On the rear end of a servo motor's shaft, this hub carries a glass code disc and a small ring magnet at up to 6,000 rpm, and the disc must run true to the shaft. With the shaft's end as datum, the 10 mm seat reaches 6 mm forward to the bearing and has an M4 end thread; a fixed 14.6 mm passage surrounds it from 4.5 to 1.5 mm ahead of the datum. The disc (38 mm outside, 14.2 mm bore, 1.1 mm thick) has its front face 2.5 mm behind the datum, the magnet (19 × 14.1 × 1.5 mm) sits on it, and a closed circuit board lies 6.3 mm behind the datum, with loose wires beyond that nothing turning may reach. Yearly need: 50,000.

Everything about this piece is round and has to share one axis, so I turn it from 6061-T6 bar. Sleeve, bore and bore floor are cut in one chucking; disc seat and nose follow with the sleeve in a collet.

The 10 mm bore is 5 mm deep and its floor stops on the shaft's end, which fixes the disc's height. The sleeve is 13.6 mm outside and clears the passage by 0.5 mm. Behind it a 22 mm flange, 3 mm thick, gives the glass a flat seat.

The nose is 14 mm across. That leaves 0.1 mm all round inside the disc, so the disc can be shifted in wet adhesive until its track runs true.

An M4 screw clamps the hub through a 1.5 mm web. Its head sinks into an 8 mm well, 4 mm deep, so the hub ends 0.8 mm short of the board and nothing turning reaches past it.

CAD program (build123d, mm):

```python
"""Encoder hub."""

from functools import cache
from build123d import *

ENCODER_SEAT_D, SHAFT_END_Z = 10, 96
M4_CLEAR = 4.5
ENCODER_HUB_Z, HUB_SLEEVE_D, HUB_SLEEVE_L, HUB_FLANGE_D, HUB_FLANGE_T, HUB_NOSE_D, HUB_L = 91, 13.6, 4.5, 22, 3, 14, 10.5
HUB_BORE_L, HUB_WEB_T, HUB_WELL_D = SHAFT_END_Z - ENCODER_HUB_Z, 1.5, 8  # the screw's head is sunk in the nose, so that the board shuts in all that turns
ON_FLOOR = (Align.CENTER, Align.CENTER, Align.MIN)


def half_section(*points):
    """An outline of (radius, z) points, to revolve about Z."""
    with BuildSketch(Plane.XZ) as section:
        Polygon(*points, align=None)
    return section.sketch


def hub_contours():
    """(radius, z) from the sleeve's end out to the flange's rim, and from the nose's end likewise."""
    sleeve, nose, rim, seat, edge = HUB_SLEEVE_D / 2, HUB_NOSE_D / 2, HUB_FLANGE_D / 2, HUB_SLEEVE_L + HUB_FLANGE_T, 0.3
    return ([(sleeve - edge, 0), (sleeve, edge), (sleeve, HUB_SLEEVE_L), (rim - edge, HUB_SLEEVE_L), (rim, HUB_SLEEVE_L + edge)],
            [(nose - edge, HUB_L), (nose, HUB_L - edge), (nose, seat), (rim - edge, seat), (rim, seat - edge)])


@cache
def make_encoder_hub():
    """Z points to the rear from the sleeve's front end; the floor of the bore, at z = 5, is drawn against the shaft's end.

    ENCODER_HUB_Z and SHAFT_END_Z are measured from the motor's mounting face.
    """
    front, rear = hub_contours()
    with BuildPart() as hub:
        revolve(half_section((0, 0), *front, *rear[::-1], (0, HUB_L)), Axis.Z)
        Cylinder(ENCODER_SEAT_D / 2, HUB_BORE_L, align=ON_FLOOR, mode=Mode.SUBTRACT)
        chamfer(hub.edges().filter_by(GeomType.CIRCLE).group_by(SortBy.RADIUS)[0].sort_by(Axis.Z)[0], 0.3)
        with Locations((0, 0, HUB_L)):
            CounterBoreHole(M4_CLEAR / 2, HUB_WELL_D / 2, HUB_L - HUB_BORE_L - HUB_WEB_T)
    return hub.part


result = make_encoder_hub()
```
